A satellite receiver has to ride on top of a curved brace on our drone, level and with a clear view of the sky. The receiver is 31 by 31 by 5 mm and weighs 15 g, with its antenna on top. Its plug, 7 mm wide and 4 high, leaves the side that faces the centre of the brace's curve, 3 mm off the middle. The brace is 6 mm thick and 7 wide, on a centreline radius of 132.6 mm. It widens to 8 mm at 17.5 mm from the bolt, on the side away from the plug's offset. One M3 x 20 button-head bolt passes down through the brace into a lock nut underneath. The part mustn't turn on that single bolt. Sixty a year, outdoors in vibration.

One bolt can't stop a tray from turning, so the brace itself does it: the underside has a curved channel, 8.6 mm wide and 6 mm deep, that straddles it. The extra width over the 7 mm brace lets the widening end in with 0.3 mm a side.

The bolt's head sits in a 6.4 mm counterbore, on a seat 6 mm above the brace. The receiver's floor is at 10 mm, so the 1.65 mm head stays more than 2 mm below the electronics. The bolt goes in first and the receiver covers it.

The pocket is 31.4 mm square with 1.8 mm walls. It only places the receiver, which is glued to the floor round the counterbore so that vibration can't lift it out. The rim stands 4 mm high round a 5 mm receiver, so nothing shades the antenna. An 8 mm notch lets the plug out. Below, the 35 mm tray slopes in to a stem 14 mm wide. Channel, counterbore and slopes face different ways, which suits sintered PA12 without supports.

CAD program (CadQuery, mm):

```python
"""GPS tray."""

from math import cos, radians, sin
import cadquery as cq

WHEELBASE = 290
SWEEP = 30  # the arms' angle from the cross axis
PRINT_PLAY = 0.4
M3_PRINTED = 3 + PRINT_PLAY
LEAD_IN = 0.5
ARM_T = 12
BRACE_T = 6
BOW_A = -147
BOW_T = BRACE_T
BOW_W = 7
BOW_R = (WHEELBASE / 2 + BOW_A * sin(radians(SWEEP)) - ARM_T / 2 * cos(radians(SWEEP))) / sin(radians(SWEEP))
SADDLE_SEAT = 6  # bolt head above the brace
GPS_W = 31
GPS_Z = 10
GPS_PLUG_Y, GPS_PLUG = -3, (6, 7, 4)
ON = (True, True, False)


def both_sides(points):
    """Points of the +x half, followed by their mirrored twins at -x."""
    return [*points, *[(-p[0], *p[1:]) for p in reversed(points)]]


def saddle_cut(width):
    """The elbow brace's channel under z = 0 and the bolt hole down to it."""
    channel = (
        cq.Workplane("XY")
        .center(-BOW_R, 0)
        .circle(BOW_R + width / 2)
        .circle(BOW_R - width / 2)
        .extrude(-BOW_T)
    )
    bolt = cq.Workplane("XY").circle(M3_PRINTED / 2).extrude(SADDLE_SEAT)
    head = cq.Workplane("XY").workplane(offset=SADDLE_SEAT).circle(3.2).extrude(20)
    return channel.union(bolt).union(head)


half, rim = GPS_W / 2 + 2, GPS_Z + 4
body = (
    cq.Workplane("XY")
    .workplane(offset=-BOW_T)
    .box(2 * half, 2 * half, BOW_T + rim, centered=ON)
    .edges("|Z")
    .fillet(4)
)
pocket = (
    cq.Workplane("XY")
    .workplane(offset=GPS_Z)
    .box(GPS_W + PRINT_PLAY, GPS_W + PRINT_PLAY, rim, centered=ON)
    .edges("|Z")
    .fillet(2)
)
plug = (
    cq.Workplane("XY", origin=(-half, GPS_PLUG_Y, GPS_Z))
    .box(6, GPS_PLUG[1] + 1, rim, centered=ON)
)

inside = half - 1  # between the pocket's wall and the outer wall
tray = (
    cq.Workplane("XZ")
    .polyline(both_sides([(7, -BOW_T), (7, -1), (half, 4), (half, rim)]))
    .close()
    .extrude(half, both=True)
    .intersect(body)
    .cut(pocket)
    .faces(">Z")
    .edges(cq.selectors.BoxSelector((-inside, -inside, rim - 1), (inside, inside, rim + 1), boundingbox=True))
    .chamfer(LEAD_IN)
    .cut(plug)  # for the plug
    .cut(saddle_cut(BOW_W + 1.2 + PRINT_PLAY))  # the brace begins to flare under the tray
)

result = tray
```
